- Keeps the leads and air hoses of a robot's wrist off the fast hollow shaft that they pass through.
- Datum: the seat on the forearm's floor, distances toward the elbow.
- Floor: 32 mm hole, four M4 threads on a 42 mm circle. The screws go in from the wrist side, where 59 mm across is free.
- The hollow shaft has a 36 mm bore and turns at up to 1,400 rpm in grease.
- A lip seal for a 32 mm shaft sits from 112 to 119 mm. It is fitted first, and the tube is pushed through it blind.
- The tube turns with the forearm, 150° either way.
- Inside: a bundle of six lines, 21.5 mm across, which twists. A nylon bush with a 24 mm bore and a 27 mm outside goes into the far mouth. Its flange, 30.5 mm across and 2 mm thick, lies against the tip and passes the seal first.
- 300 a year.

Seal and shaft bore fix the outside at 32 mm, which leaves 2 mm all round to the spinning shaft. The bush asks for a 27 mm bore, so the wall is 2.5 mm. The lip seal rubs on the tube, so it is steel, C45, turned in one piece with its flange and blackened.

At 126 mm the tip stands 7 mm past the seal, so the lip runs on full diameter. The last 4 mm taper by 1.4 mm on the radius, to 29.2 mm, since a lead-in for this seal starts at about 29 mm. Half that taper would start at 30.6 mm, and a blind push could fold the lip and let the grease out. Full diameter still reaches 3 mm past the seal. The bore's chamfer at that end is only 0.3 mm, which leaves the tip a face 0.8 mm wide for the bush.

The bush's square 30.5 mm flange would meet the lip before the taper does, so the bush's designer is asked to have it turned down to 29 mm, free of burrs. No tube goes in with the wider flange, which can still fold the lip.

A 52 mm flange, 4 mm thick, takes the four M4 screws. It goes on with flange sealant, since the grease can creep along the tube through the floor's hole. The tube's outside is 0.04 mm under size and centres itself in the floor's hole. At the flange the bore is opened by 1.5 mm, because the lines bend away there and would chafe on a sharp edge. The bush guards them at the other end.

The model, in build123d:

```python
"""Roll cable tube."""

import math
from typing import NamedTuple
from build123d import *

DOWN = (Align.CENTER, Align.CENTER, Align.MAX)
CUT = Mode.SUBTRACT
FRONT = (-1, 0, 0)
ABOVE = (0, 0, 1)
PITCH = {3: 0.5, 4: 0.7, 5: 0.8, 6: 1, 8: 1.25, 10: 1.5, 12: 1.75, 16: 2}
TAP_DRILL = {3: 2.5, 4: 3.3, 5: 4.2, 6: 5, 8: 6.8, 10: 8.5, 12: 10.2, 16: 14}
CLEARANCE = {3: 3.4, 4: 4.5, 5: 5.5, 6: 6.6, 8: 9, 10: 11, 12: 13.5, 16: 17.5}
FIT = 0.04  # a pilot is this much under its H7 seat
LEAD = 0.5


class Screws(NamedTuple):
    """A group of cap screws: the places where their heads bear, thread, length, the thickness that they clamp, and the pitch if it is fine."""
    places: list
    m: int
    length: float
    grip: float = 0
    fine: float = 0

    def on(self, frame):
        return self._replace(places=[frame * place for place in self.places])

    @property
    def mouths(self):
        return [place * Pos(0, 0, -self.grip) for place in self.places]

    @property
    def pitch(self):
        return self.fine or PITCH[self.m]

    @property
    def tap_drill(self):
        return self.m - self.fine if self.fine else TAP_DRILL[self.m]

    @property
    def depth(self):
        return math.ceil(self.length - self.grip + 2 * self.pitch)


class Reducer(NamedTuple):
    """A reducer: its flange from z = 0 up, its pilot below, its nose and output above."""
    od: float
    flange: float
    pilot: float
    depth: float
    nose: float
    nose_z: float
    out: float
    out_z: float
    hub: float
    bore: float = 0


def polar(r, angle):
    return r * math.cos(math.radians(angle)), r * math.sin(math.radians(angle))


def ring(pcd, count, z, start=0):
    return [(*polar(pcd / 2, start + 360 * k / count), z) for k in range(count)]


def toward(way, points):
    return [Plane(point, z_dir=way).location for point in points]


def frame(origin, z_dir, x_dir):
    return Plane(origin, x_dir, z_dir).location


FOREARM_L = 540
J4 = Reducer(130, 33, 102, 26, 102, 37, 88, 42, 56, 36)
ROLL_X = -184
ROLL_TUBE_D, ROLL_TUBE_BORE, ROLL_TUBE_FLANGE, ROLL_TUBE_T, ROLL_TUBE_L = 32, 27, 52, 4, 126
SPOOL_FLOOR = 8
J4_ON_FOREARM = frame((FOREARM_L + ROLL_X, 0, 0), FRONT, ABOVE)
SPOOL_AT = J4_ON_FOREARM * Pos(0, 0, J4.out_z)
ROLL_TUBE_SCREWS = Screws(toward(ABOVE, ring(42, 4, SPOOL_FLOOR + ROLL_TUBE_T)), 4, 10, ROLL_TUBE_T)


def outline(points, plane=Plane.XY, r=0):
    with BuildSketch(plane) as sketch:
        Polygon(*points, align=None)
        if r:
            fillet(sketch.vertices(), r)
    return sketch.sketch


def turn(points, at=Location(), mode=Mode.ADD):
    """Revolves (radius, z) points about the z axis of a frame."""
    revolve(outline(points, Plane(at * Plane.XZ.location)), Axis(at.position, Plane(at).z_dir), mode=mode)


def drill(places, d, depth):
    with Locations(*places):
        Cylinder(d / 2, depth, align=DOWN, mode=CUT)


def clear(screws):
    drill(screws.places, CLEARANCE[screws.m], screws.grip)


C = LEAD


def tube_section(d, bore, flange, t, length, pilot=0, pilot_l=0):
    """A cable tube: its flange below z = 0, its mouth there eased for the cables, its tip tapered to enter a lip seal, with a face for the bush."""
    r, b, p = (d - FIT) / 2, bore / 2, (pilot - FIT) / 2
    root = [(p, 0), (p, pilot_l - 1), (r, pilot_l + 1)] if pilot else [(r, 0)]
    return [(b + 1.5, -t), (flange / 2 - C, -t), (flange / 2, C - t), (flange / 2, 0), *root, (r, length - 4), (r - 1.4, length), (b + 0.3, length), (b, length - 0.3), (b, 1.5 - t)]


ROLL_TUBE = tube_section(ROLL_TUBE_D, ROLL_TUBE_BORE, ROLL_TUBE_FLANGE, ROLL_TUBE_T, ROLL_TUBE_L)
ROLL_TUBE_AT = SPOOL_AT * Pos(0, 0, SPOOL_FLOOR) * Rot(180, 0, 0)

with BuildPart() as part:
    turn(ROLL_TUBE)
    clear(ROLL_TUBE_SCREWS.on(ROLL_TUBE_AT.inverse() * SPOOL_AT))

result = part.part
```
